This is the fixed half of a prosthetic finger's knuckle; 800 a year are needed. Put the datum on the pivot, x along the open finger and z up. The finger's two lugs span 9.8 mm and turn on a 3 x 14 mm m6 dowel. Between them sits a worm wheel with a flat back at x = -4.2, held by an M2 x 8 cap screw at z = -3.4; it passes up to 8.6 N m into the block. Behind, a mounting bar meets the block at x = -11 from z = -19.5 to -10.5, 12.8 mm wide, with an M4 screw from the rear at z = -15.2 and a free edge underneath to hook on. The finger's underside is flat, 6.7 mm above the pivot, and must land on something solid at 0 and at 91 degrees of flexion, because the motor has no position sensor. Neighbouring fingers stand 21 mm apart.

Seat, pivot and both end stops have to agree, so one milled piece of 7075-T6 carries them all, anodised for sweat.

A back wall 6.8 mm thick takes the M4 thread and the wheel's flat. The M2 head sinks 2.4 mm into it, below the seating face. A 1.5 mm ledge at the foot hooks under the bar and keeps the block from turning on its single screw.

Two cheeks, 1.4 mm thick, stand 10 mm apart and leave the lugs 0.1 mm a side. Round bosses widen them to 14 mm over all, so the dowel ends flush and has 1.7 mm of bore at each end, behind a 0.3 mm lead-in. The bore is reamed 0.01 mm under size to hold the dowel by its press fit alone.

The crown behind the pivot stops the finger when open, and the cheeks' front faces stop it at 91 degrees. The motor stalls there, which tells the controller where the finger is.

The model, in FreeCAD:

```python
"""Knuckle block."""

import math
import FreeCAD as App
import Part
from FreeCAD import Vector

TRAVEL = 91
WHEEL_BACK = -4.2
WHEEL_SCREW_Z = -3.4
HALF = 6.4
REAR = -9
HEEL = 6.7
LUG_HALF = 4.9
ROD_D = 3
ROD_L = 14
CHEEK_BOSS_D = 5.6
ROD_GRIP = 0.01  # the bore is reamed so much under size: the m6 dowel sits 0.002 to 0.018 tight
CORNER_R = 1.6
OPEN_STOP, SHUT_STOP, CHEEK_FOOT = (REAR, -5.6), (3, 8.1), -8.4  # from and to which x the finger's underside lands, open and shut, measured along the finger; then the z of the cheeks' lower edge
BACK = -11
BLOCK_TOP = 5
CHEEK_R = 3.4
SCREW_Z = -15.2
SEAT_FOOT = -19.5
LEDGE = 1.5
SCREW_D = 4
CHEEK_HALF = LUG_HALF + 0.1
BORE_HEAD_D, BORE_HEAD_DEEP = 4.2, 2.4


def polar(r, degrees):
    return Vector(r * math.cos(math.radians(degrees)), 0, r * math.sin(math.radians(degrees)))


def block(x0, x1, y0, y1, z0, z1):
    """A box between those faces."""
    return Part.makeBox(x1 - x0, y1 - y0, z1 - z0, Vector(x0, y0, z0))


def barrel(d, start, end):
    """A round bar between two points."""
    way = Vector(*end) - Vector(*start)
    return Part.makeCylinder(d / 2, way.Length, Vector(*start), way)


def cross_hole(d, x, z):
    return barrel(d, (x, -30, z), (x, 30, z))


def lead_in(d, at, way, size=0.3):
    """The chamfer at a hole's mouth; way points into the hole."""
    return Part.makeCone(d / 2 + size + 0.1, d / 2 - 0.1, size + 0.2, Vector(*at) - Vector(*way) * 0.1, Vector(*way))


def heel(x, degrees):
    return App.Rotation(Vector(0, 1, 0), degrees).multVec(Vector(x, 0, HEEL))


opened = 0
shut = TRAVEL
screw_z = SCREW_Z
seat_foot = SEAT_FOOT

crown, nose = [heel(x, opened) for x in OPEN_STOP], [heel(x, shut) for x in SHUT_STOP]
foot = seat_foot - LEDGE  # opened is 0 here, so this block has no waist
back = [
    Vector(BACK, 0, BLOCK_TOP),
    Vector(BACK, 0, seat_foot),
    Vector(BACK - LEDGE, 0, seat_foot),
    Vector(BACK - LEDGE, 0, foot),
    Vector(WHEEL_BACK, 0, foot),
]
cheek = [Vector(WHEEL_BACK, 0, CHEEK_FOOT), nose[1], nose[0], polar(CHEEK_R, 125 - shut), polar(CHEEK_R, 75 - opened)]

corners = back + cheek + crown[::-1]
face = Part.Face(Part.makePolygon(corners + corners[:1]))
face.translate(Vector(0, -HALF, 0))
piece = face.extrude(Vector(0, 2 * HALF, 0))
rounded = [e for e in piece.Edges if any(e.CenterOfMass.distanceToPoint(c) < 0.01 for c in cheek[:2])]
piece = piece.makeFillet(CORNER_R, rounded)

piece = piece.fuse(barrel(2 * CHEEK_R, (0, -HALF, 0), (0, HALF, 0))).removeSplitter()
piece = piece.fuse(barrel(CHEEK_BOSS_D, (0, -ROD_L / 2, 0), (0, ROD_L / 2, 0))).removeSplitter()
piece = piece.cut(block(WHEEL_BACK, 9, -CHEEK_HALF, CHEEK_HALF, foot, 12))
piece = piece.cut(cross_hole(ROD_D - ROD_GRIP, 0, 0))
for s in (-1, 1):
    piece = piece.cut(lead_in(ROD_D, (0, s * ROD_L / 2, 0), (0, -s, 0)))
piece = piece.cut(barrel(SCREW_D, (BACK, 0, screw_z), (0, 0, screw_z)))  # M4
piece = piece.cut(barrel(2.2, (BACK, 0, WHEEL_SCREW_Z), (WHEEL_BACK, 0, WHEEL_SCREW_Z)))
piece = piece.cut(barrel(BORE_HEAD_D, (BACK, 0, WHEEL_SCREW_Z), (BACK + BORE_HEAD_DEEP, 0, WHEEL_SCREW_Z)))

result = piece.removeSplitter()
Part.show(result)
```
